This part closes the underside of a small three-rotor aircraft and seats its battery, a 35 mm wide pack that hangs in a 20 x 1.6 mm strap. With x sideways and y aft from the frame's datum, the strap crosses at y = 3. Three 20 x 3 mm arms lie 44 mm above the ground, with roots at (±5.6, 12.5), swept 43° forward, and (0, 39); pack, strap and a 1 mm rubber pad, glued to the plate's underside from y = -8.5 to 26.5, take 34.6 mm of that height. The deck on top of the arms receives two M3 screws at (±15.25, 30), and the shell above, whose rim is an oval 62 mm wide at y = 21 that reaches from y = -16 to 66.5, is held by M2 screws at (±10, -10.8) and (±14, 60.8) and needs locating at the rear pair. Four M3 button heads hang below the deck at (±15.25, 21.75) and (±15.25, 52.25), and two battery leads come down at the front centre. In a hard landing the pack pulls down with 15 N; 100 are needed a year.

Height is scarce, so the floor is only 1.4 mm thick and the strap's tunnel 1.8 mm high, which puts the underside 3.2 mm below the arms. Taken as held only along the tunnel's rear edge, 10.5 mm from the load, the 36 mm wide floor sees 158 N mm, or 13 MPa, which PETG carries.

The plate narrows to 36 mm at the strap, so that the strap runs straight down the pack's sides. Pockets 3 mm deep take the arms with 0.3 mm of room all round, and two stepped layers ease them in. Two small cones round the rear screws locate the shell. The deck screws pass 4.5 mm holes for brass limiters, so their clamp doesn't creep away.

It is printed solid and flat with the pockets up. Behind the strap it is hollowed between 2.4 mm ribs to save mass.

The model, in FreeCAD:

```python
"""Belly plate. x and y run from the frame's datum; z = 0 is the plate's underside, 40.8 mm above the ground."""

import math
import FreeCAD as App
import Part
from FreeCAD import Vector

FRONT_X, FRONT_Y = 78, -55  # front rotor axes
TAIL_Y = 119  # tail rotor axis
THRUST_Y = (2 * FRONT_Y + TAIL_Y) / 3  # the middle of the three rotors
SWEEP = 43  # of the front arms, from the cross axis
M2_CLEAR = 2.4
SUNK_HEAD, SINK_PLAY = 2.24, 0.08  # an ISO 10642 head in diameters, and the countersink's room round it
LIMITER_HOLE = 4.5
LEAD_IN = 0.4  # width and depth of the stepped lead-in round the arms' pockets
ARM_T = 3
ARM_WIDE = 10  # half width
ARM_L, ARM_POINT = 99, 6  # from the motor to the root, whose corners are cut off
TAIL_ROOT, TAIL_END, TAIL_HALF, TAIL_TAPER = 39, TAIL_Y + 8, 6.5, (64, 78)  # the tail arm, along y
PACK_W = 35
STRAP_W, STRAP_T = 20, 1.6
TUNNEL_W, TUNNEL_H, TUNNEL_HALF = STRAP_W + 1, STRAP_T + 0.2, PACK_W / 2 + 0.5  # the strap runs straight down the pack's sides
FLOOR_T = 1.4
BELLY_T = FLOOR_T + TUNNEL_H
BELLY_FRONT, BELLY_BEVEL = -13.7, 2.5  # its front edge, bevelled below
BELLY_FIT, BELLY_RIB = 0.3, 2.4  # round the arms' roots, and the walls between its pockets
BELLY_SCREWS = [(side * 15.25, 30) for side in (1, -1)]
HEAD_ROOM, HEAD_DEEP = 6.6, 2.2  # for an M3 button head
LEAD_GAP_W, LEAD_GAP_Y = 14, -10.5  # the battery leads pass here
POD_HALF, POD_NOSE, POD_WIDE_Y, POD_APEX_Y = 33, -21.5, 21, 4
POD_REAR, POD_REAR_FULL = 68, 2.8
POD_TUCK = (2, 5.5, 1.5)  # by how much the sides, the chin and the rear draw in at the rim
CHIN_SCREWS, REAR_SCREWS = ([(side * x, y) for side in (1, -1)] for x, y in ((10, -10.8), (14, 60.8)))
POD_SCREWS = CHIN_SCREWS + REAR_SCREWS
POD_SCREW_SUNK = 2.5
SPIGOT_R = (2.5, 2.15)
SPIGOT_H = 1.2
STACK_Y = 37
STACK_PITCH = 30.5
STACK_HOLES = [(i * STACK_PITCH / 2, j * STACK_PITCH / 2) for i in (-1, 1) for j in (-1, 1)]
Z = Vector(0, 0, 1)
ARMS = [
    App.Placement(Vector(FRONT_X, FRONT_Y, 0), App.Rotation(Z, -SWEEP)),
    App.Placement(Vector(-FRONT_X, FRONT_Y, 0), App.Rotation(Z, 180 + SWEEP)),
]
TAIL = App.Placement(Vector(0, TAIL_ROOT, 0), App.Rotation(Z, 90))
STACK = [(x, STACK_Y + y) for x, y in STACK_HOLES]


def superellipse(turn, full):
    """The point at that angle on a unit oval; full is 2 for a circle, and more for a squarer one."""
    c, s = math.cos(turn), math.sin(turn)
    r = (abs(c) ** full + abs(s) ** full) ** (-1 / full)
    return r * c, r * s


def egg_ring(z, size, tuck, wall, back=0):
    """A level outline of the pod: its plan, drawn in by tuck and back and shrunk to size about the apex."""
    half, nose, rear = POD_HALF - wall - tuck * POD_TUCK[0], POD_NOSE + wall + tuck * POD_TUCK[1], POD_REAR - wall - tuck * POD_TUCK[2] - back
    points = []
    for k in range(24):
        reach, full = (rear - POD_WIDE_Y, POD_REAR_FULL) if k < 12 else (POD_WIDE_Y - nose, 2)
        u, v = superellipse(k * math.pi / 12, full)
        points.append(Vector(size * half * u, POD_APEX_Y + size * (POD_WIDE_Y + reach * v - POD_APEX_Y), z))
    curve = Part.BSplineCurve()
    curve.interpolate(Points=points[6:] + points[:6], PeriodicFlag=True, Parameters=[float(k) for k in range(25)])
    return Part.Wire([curve.toShape()])


def rounded(points, radius):
    """The face with these corners, all rounded."""
    corners = []
    for before, point, after in zip(points[-1:] + points[:-1], points, points[1:] + points[:1]):
        u, v = (before - point).normalize(), (after - point).normalize()
        half = u.getAngle(v) / 2
        reach = radius / math.tan(half)
        middle = (u + v).normalize() * (radius / math.sin(half) - radius)
        corners.append((point + u * reach, point + middle, point + v * reach))
    edges = []
    for corner, after in zip(corners, corners[1:] + corners[:1]):
        edges.append(Part.Arc(*corner).toShape())
        edges.append(Part.LineSegment(corner[2], after[0]).toShape())
    return Part.Face(Part.Wire(edges))


def arm_outline():
    """From its motor, along -x, as wide as it is within the plate."""
    side = [(0, ARM_WIDE), (ARM_POINT - ARM_L, ARM_WIDE), (-ARM_L, ARM_WIDE - ARM_POINT)]
    return rounded([Vector(x, y, 0) for x, y in side] + [Vector(x, -y, 0) for x, y in side[::-1]], 2)


def tail_outline():
    """From its root, along +x."""
    side = [(TAIL_END, TAIL_HALF), (TAIL_TAPER[1], TAIL_HALF), (TAIL_TAPER[0], ARM_WIDE), (TAIL_ROOT + ARM_POINT, ARM_WIDE), (TAIL_ROOT, ARM_WIDE - ARM_POINT)]
    return rounded([Vector(y - TAIL_ROOT, x, 0) for y, x in side] + [Vector(y - TAIL_ROOT, -x, 0) for y, x in side[::-1]], 4)


def arms_plan(more):
    """All three arms as they lie, with so much room round them."""
    front, tail = (outline.makeOffset2D(more) for outline in (arm_outline(), tail_outline()))
    return [front.transformed(arm.toMatrix()) for arm in ARMS] + [tail.transformed(TAIL.toMatrix())]


top, behind = BELLY_T + ARM_T, THRUST_Y + TUNNEL_W / 2
belly = Part.Face(egg_ring(0, 1, 1, 0.3)).extrude(Vector(0, 0, top))
gaps = [(side * (TUNNEL_HALF + 10), THRUST_Y, 20, TUNNEL_W) for side in (1, -1)]  # the waist round which the strap is drawn
gaps.append((0, LEAD_GAP_Y - 5, LEAD_GAP_W, 10))
for x, y, width, length in gaps:
    corners = [Vector(x + i * width / 2, y + j * length / 2, 0) for i, j in ((-1, -1), (1, -1), (1, 1), (-1, 1))]
    belly = belly.cut(rounded(corners, 1.5).extrude(Vector(0, 0, top)))

front = [(-5, 0), (BELLY_BEVEL, 0), (0, BELLY_BEVEL), (0, top), (-5, top), (-5, 0)]
front = Part.Face(Part.makePolygon([Vector(-POD_HALF, BELLY_FRONT + y, z) for y, z in front]))
belly = belly.cut(front.extrude(Vector(2 * POD_HALF, 0, 0)))

hollow = Part.Face(egg_ring(FLOOR_T, 1, 1, 0.3 + BELLY_RIB)).extrude(Vector(0, 0, top))
hollow = hollow.cut(Part.makeBox(2 * POD_HALF, 2 * POD_REAR, top, Vector(-POD_HALF, behind + 2 * BELLY_RIB - 2 * POD_REAR, FLOOR_T)))
tail_wall = tail_outline().makeOffset2D(BELLY_FIT + BELLY_RIB).transformed(TAIL.toMatrix())
hollow = hollow.cut(tail_wall.extrude(Vector(0, 0, 2 * top)))
hollow = hollow.cut(Part.makeBox(2 * POD_HALF, BELLY_RIB, top, Vector(-POD_HALF, BELLY_SCREWS[0][1] - BELLY_RIB / 2, FLOOR_T)))
for x, y in BELLY_SCREWS + REAR_SCREWS:
    hollow = hollow.cut(Part.makeCylinder(HEAD_ROOM / 2 + 1.5, top, Vector(x, y, FLOOR_T)))
belly = belly.cut(hollow)

for more, deep in ((BELLY_FIT, ARM_T), (BELLY_FIT + LEAD_IN / 2, LEAD_IN), (BELLY_FIT + LEAD_IN, LEAD_IN / 2)):  # pockets for the arms; two layers step back as a lead-in
    for arm in arms_plan(more):
        belly = belly.cut(arm.translated(Vector(0, 0, top)).extrude(Vector(0, 0, -deep)))
belly = belly.cut(Part.makeBox(3 * POD_HALF, TUNNEL_W, top, Vector(-1.5 * POD_HALF, THRUST_Y - TUNNEL_W / 2, FLOOR_T)))
belly = belly.cut(Part.makeBox(LEAD_GAP_W, 10, ARM_T, Vector(-LEAD_GAP_W / 2, LEAD_GAP_Y - 5, BELLY_T)))
for x, y in STACK:  # room for the stack's screw heads
    belly = belly.cut(Part.makeCylinder(HEAD_ROOM / 2, HEAD_DEEP, Vector(x, y, top - HEAD_DEEP)))
for x, y in REAR_SCREWS:
    belly = belly.fuse(Part.makeCone(*SPIGOT_R, SPIGOT_H, Vector(x, y, top)))
belly = belly.removeSplitter()
for x, y in BELLY_SCREWS:
    belly = belly.cut(Part.makeCylinder(HEAD_ROOM / 2, HEAD_DEEP, Vector(x, y, 0)))
    belly = belly.cut(Part.makeCylinder(LIMITER_HOLE / 2, top, Vector(x, y, 0)))

head = SUNK_HEAD * 2 + SINK_PLAY
for x, y in POD_SCREWS:
    seat = Vector(x, y, POD_SCREW_SUNK)
    belly = belly.cut(Part.makeCone(head / 2, 0, head / 2, seat))
    belly = belly.cut(Part.makeCylinder(M2_CLEAR / 2, top, seat))
for x, y in REAR_SCREWS:
    belly = belly.cut(Part.makeCylinder(head / 2, POD_SCREW_SUNK, Vector(x, y, 0)))
for x, y in CHIN_SCREWS:  # these recesses run out through the front edge
    r = head / 2
    end = Part.Arc(Vector(0, r, 0), Vector(-r, 0, 0), Vector(0, -r, 0)).toShape()
    sides = Part.makePolygon([Vector(0, -r, 0), Vector(6, -r, 0), Vector(6, r, 0), Vector(0, r, 0)])
    slot = Part.Face(Part.Wire([end] + sides.Edges)).extrude(Vector(0, 0, POD_SCREW_SUNK))
    place = App.Placement(Vector(x, y, 0), App.Rotation(Z, math.degrees(math.atan2(y - POD_APEX_Y, x))))
    belly = belly.cut(slot.transformed(place.toMatrix()))

result = belly.removeSplitter()
Part.show(result)
```
